Gas must pass through a displacer's gauze and not round it, and this ring closes the gap at the warm end, at 10 to 40 °C. It slides dry in a honed 87 mm steel cylinder, 25 mm each way, for 35 million cycles against about 0.4 bar. It is carried on an 83.7 mm core, between a lid at 0 and a tube end at 5 mm; an O-ring of 2 mm cord, in a groove 81 mm across its floor from 1.15 to 3.85 mm, presses it outwards. The ring goes on from the tube's side before the tube is fitted. Volume is 400 a year, plus service spares.

The ring rubs dry for its whole life, so it is turned from filled PTFE, with the O-ring behind it to follow wear.

It is one closed ring. A cut would make fitting easier but would leave a leak path, and none is needed because the ring slides on before the tube closes the gap.

The outside is 87 mm, the cylinder's own size. An 84 mm bore leaves 1.5 mm over the groove's floor and squeezes the 2 mm cord by 25%. That makes the wall 1.5 mm, flexible enough for the O-ring to press it out. The width is 4.9 mm, so 0.1 mm stays free between lid and tube.

The mouth that goes on first opens to 85 mm over a length of 1.4 mm. This cone rides over the O-ring at fitting and ends up beside the lid, clear of the O-ring's line of contact.

The model, in build123d:

```python
"""Seal ring."""

from build123d import *

BORE = 87
SLEEVE_LEAD_IN, SLEEVE_LEAD_L = 0.5, 1.4  # 20 degrees, where a thin PTFE seal meets its O-ring
RING_BORE = 84
SEAL_W = 5
RING_PLAY = 0.1
UP = Align.CENTER, Align.CENTER, Align.MIN


def disc(d, z0, z1, mode=Mode.ADD):
    with Locations((0, 0, z0)):
        Cylinder(d / 2, z1 - z0, align=UP, mode=mode)


def taper(d0, d1, z0, z1, mode=Mode.SUBTRACT):
    with Locations((0, 0, z0)):
        Cone(d0 / 2, d1 / 2, z1 - z0, align=UP, mode=mode)


with BuildPart() as p:
    disc(BORE, 0, SEAL_W - RING_PLAY)
    Hole(RING_BORE / 2)
    taper(RING_BORE + 2 * SLEEVE_LEAD_IN, RING_BORE, 0, SLEEVE_LEAD_L)  # this mouth goes first over the expander

result = p.part
```
